- Holds the shaft of a small mortar mixer upright and carries its motor.
- Datum: top of the steel mixer block, z = 0, on the shaft's axis.
- Block: 47 bore, four M6 threads on a 72 circle, the first at 20°. A shaft seal lies in the bore with its top at z −15, and must be held down.
- A 6 mm leak hole leaves the block's bore at z −7.5, towards the front; what passes the seal must reach it before it reaches a bearing.
- Shaft: 17 across, in two ball bearings 17 × 40 × 12. It hangs free below them; its lowest mixing finger is at z −345 and reaches 14 out.
- Motor: sits at z 60, with M6 screws at (±22, ±35) that reach 10 into this part. Peak torque 4 N m.
- Washed down daily; 200 a year.

A stone that jams the lowest finger pushes it with 4 / 0.014 = 286 N, far below the bearings. The bearings should therefore stand as far apart as the height allows. I put one at the motor's face and one at the block's, 48 between their middles. The lower one then takes about 2.4 kN and the upper one 2.1.

Both seats are bored 39.98, so the outer rings press in from either end against a 34 bore left between them. The body is turned from 6061 aluminium; it never touches flowing mortar. It is 96 across, because the motor's threads reach out to 44 from the axis. Four screws, sunk 10 into the top so that the motor sits flat, tie it to the block.

Below, a spigot 46.96 across and 15 long centres the housing and holds the seal down. A 6 hole through its wall meets the block's leak hole, 7.5 under the lower bearing.

The part in FreeCAD (millimetres):

```python
"""Mixer bearing housing. Here z = 0 is its top, where the motor sits; the brief's datum, the top of the block, lies at z = -60. The front is +x."""

import math
import FreeCAD as App
import Part
from FreeCAD import Vector

# M6 cap screws
PITCH = 1
CLEARANCE = 6.6
HEAD_D = 10  # ISO 4762
LEAD_IN = 0.8
SLIP = 0.04
MIXER_BEARING = (17, 40, 12)
MORTAR_SEAL = (47, 7)
BLOCK_TOP = -60
PASSAGE_Z = -122
LANTERN = 17
MIXER_HOUSING = 60


def circle_of(d, count, start=0):
    angles = [math.radians(start + 360 * k / count) for k in range(count)]
    return [(d / 2 * math.cos(a), d / 2 * math.sin(a)) for a in angles]


def oblong(width, height):
    return [(u * width / 2, v * height / 2) for u, v in ((-1, -1), (1, -1), (1, 1), (-1, 1))]


def turned(profile, centre=(0, 0)):
    """A body of revolution from (radius, level) corners."""
    x, y = centre
    points = [Vector(x - r, y, z) for r, z in profile]
    face = Part.Face(Part.makePolygon(points + points[:1]))
    return face.revolve(Vector(x, y, 0), Vector(0, 0, 1), 360)


def broken(profile, *corners, by=LEAD_IN):
    """The profile with lead-in chamfers at the corners of these numbers."""
    out = []
    for k, p in enumerate(profile):
        near = (profile[k - 1], profile[(k + 1) % len(profile)])
        out += [tuple(a + (b - a) * by / math.dist(p, q) for a, b in zip(p, q)) for q in near] if k in corners else [p]
    return out


MIXER_TOP = BLOCK_TOP + MIXER_HOUSING
MIXER_BOLTS = oblong(44, 70)
HOUSING_BOLTS = circle_of(72, 4, 20)
SEAL_D, SEAL_STAGE = MORTAR_SEAL[0], MORTAR_SEAL[1] + LANTERN
MIXER_SEALS = PASSAGE_Z + 16
LEAK_Z = 2 * SEAL_STAGE - LANTERN / 2
HOUSING_FOOT, MIXER_BEARINGS = MIXER_SEALS + SEAL_STAGE + MORTAR_SEAL[1], (BLOCK_TOP, MIXER_TOP - MIXER_BEARING[2])
MIXER_SEAT = (MIXER_BEARING[1] - 0.02) / 2
BEARING_HOUSING = broken([
    (MIXER_SEAT, HOUSING_FOOT),
    ((SEAL_D - SLIP) / 2, HOUSING_FOOT),
    ((SEAL_D - SLIP) / 2, BLOCK_TOP),
    (48, BLOCK_TOP),
    (48, MIXER_TOP),
    (MIXER_SEAT, MIXER_TOP),
    (MIXER_SEAT, MIXER_BEARINGS[1]),
    (17, MIXER_BEARINGS[1]),
    (17, BLOCK_TOP + MIXER_BEARING[2]),
    (MIXER_SEAT, BLOCK_TOP + MIXER_BEARING[2]),
], 0, 1, 3, 4, 5)
MIXER_LEAK = (0, MIXER_SEALS + LEAK_Z - 1)

cuts = []

# Tapped holes for the mixer bolts, each with its pilot and 140 degree drill point
thread_end = MIXER_TOP + 35 - (45 + 2 * PITCH)
pilot = (6 - PITCH) / 2
shoulder = thread_end - 1.6 * PITCH
tip = shoulder - pilot * math.tan(math.radians(20))
tap = [(0, MIXER_TOP), (3, MIXER_TOP), (3, thread_end), (pilot, thread_end), (pilot, shoulder), (0, tip)]
for at in MIXER_BOLTS:
    cuts.append(turned(tap, at))

# Clearance holes for the housing bolts, with counterbores down from the top
head = BLOCK_TOP + 50
bolt_hole = [
    (0, MIXER_TOP),
    ((HEAD_D + 1) / 2, MIXER_TOP),
    ((HEAD_D + 1) / 2, head),
    (CLEARANCE / 2, head),
    (CLEARANCE / 2, BLOCK_TOP - 1),
    (0, BLOCK_TOP - 1),
]
for at in HOUSING_BOLTS:
    cuts.append(turned(bolt_hole, at))

# Leak hole, through the front wall only
cuts.append(Part.makeCylinder(3, 5, Vector(19, *MIXER_LEAK), Vector(1, 0, 0)))

result = turned(BEARING_HOUSING).cut(cuts)
Part.show(result)
```
